- The edge that four fingers hook behind when a 2 kg speaker is carried by a recess in its back.
- Load: 75 N in a snatched lift, upward and partly outward.
- Datum: floor of a shallow bed in the cabinet's back, at the bed's centre; depth counts into the cabinet, mm.
- Bed: 127.4 × 27.4, corners about R6, 2.4 deep; the outside must end flush.
- Recess: 90 wide at depth 7, with corners about R11; its roof is 10 above the datum there and slopes down 2° inward, and its lower side is 42 below the datum. Its floor is at depth 35.6, and fingers need at least 25 of depth behind the lip.
- Wells for fixing: 55 to either side, Ø7.8 at their floors, which lie at depth 11.5. The wall beyond is 2.4 thick, with Ø3.8 holes for 3.5 × 13 screws from inside.
- 60,000 a year, touched by bare hands.

The upward pull should not hang on screws. A closed rim, 86 x 20 mm and 7 mm deep, stands on the back of the plate, and its top bears on the recess's roof. It leaves 28.6 mm of depth for the fingers, and its edge is rounded by 1 mm. So is the plate's own inner edge, which stands 3.5 mm below the rim, where the fingers bear: left square, it would press a sharp corner into them, with the mould's parting line on it. The round moves that line 1 mm toward the outside, onto the flat of the plate's edge.

The plate, 126 x 27 x 2.4 mm, fills the bed flush, with 0.7 mm of room at each end for the gate's stub. If all 75 N pulled outward, the weakest place would be the bare plate just beyond the rim, 12 mm from a screw: 37.5 x 12 / (27 x 2.4² / 6) = 17 MPa, under half of what ABS stands.

Two 7 mm bosses, 11.5 mm long, reach the wells' floors. The screws enter them by 10.6 mm and stop short of the plate, so the back shows no fixing. Everything draws in one straight pull.

The model, in CadQuery:

```python
"""Grip lip. It closes the top of the carrying recess, bears on its roof and is screwed from inside; z points into the recess from its bed."""

import cadquery as cq

WALL, DRAFT, PIN_DRAFT = 2.4, 2, 0.6
PILOT = 2.8
BOSS = 7
GRIP_W = 88
HOOK_H, HOOK_DEEP, HOOK_T, HOOK_SCREW_X, HOOK_BOSS = 20, 7, 2.2, 55, 11.5  # the lip that the fingers hook behind
HOOK_PLATE = (2 * HOOK_SCREW_X + 16, HOOK_H + 7)


def rounded(width, height, radius):
    return cq.Sketch().rect(width, height).vertices().fillet(radius)


plate = (
    cq.Workplane("XY")
    .placeSketch(rounded(*HOOK_PLATE, 6))
    .extrude(-WALL, taper=DRAFT)
    .faces("<Z")
    .edges()
    .fillet(0.8)
    .faces(">Z")
    .edges()
    .fillet(1)  # the fingers bear on this edge
)

# a rim that stiffens it, rounded for the fingers
rim_plane = cq.Workplane("XY", origin=(0, 0, HOOK_DEEP))
opening = rim_plane.placeSketch(
    rounded(GRIP_W - 2 - 2 * HOOK_T, HOOK_H - 2 * HOOK_T, 9.5 - HOOK_T)
).extrude(-HOOK_DEEP, taper=1)
rim = (
    rim_plane.placeSketch(rounded(GRIP_W - 2, HOOK_H, 9.5))
    .extrude(-HOOK_DEEP, taper=-1)
    .cut(opening)
    .faces(">Z")
    .edges()
    .fillet(1)
)

screws = cq.Workplane("XY", origin=(0, 0, HOOK_BOSS)).rarray(2 * HOOK_SCREW_X, 1, 2, 1)
pilots = screws.circle(PILOT / 2 + 0.05).extrude(-HOOK_BOSS, taper=PIN_DRAFT)
bosses = (
    cq.Workplane("XY", origin=(0, 0, HOOK_BOSS))
    .rarray(2 * HOOK_SCREW_X, 1, 2, 1)
    .circle(BOSS / 2)
    .extrude(-HOOK_BOSS, taper=-PIN_DRAFT)
    .cut(pilots)
)

result = plate.union(rim).union(bosses)
```
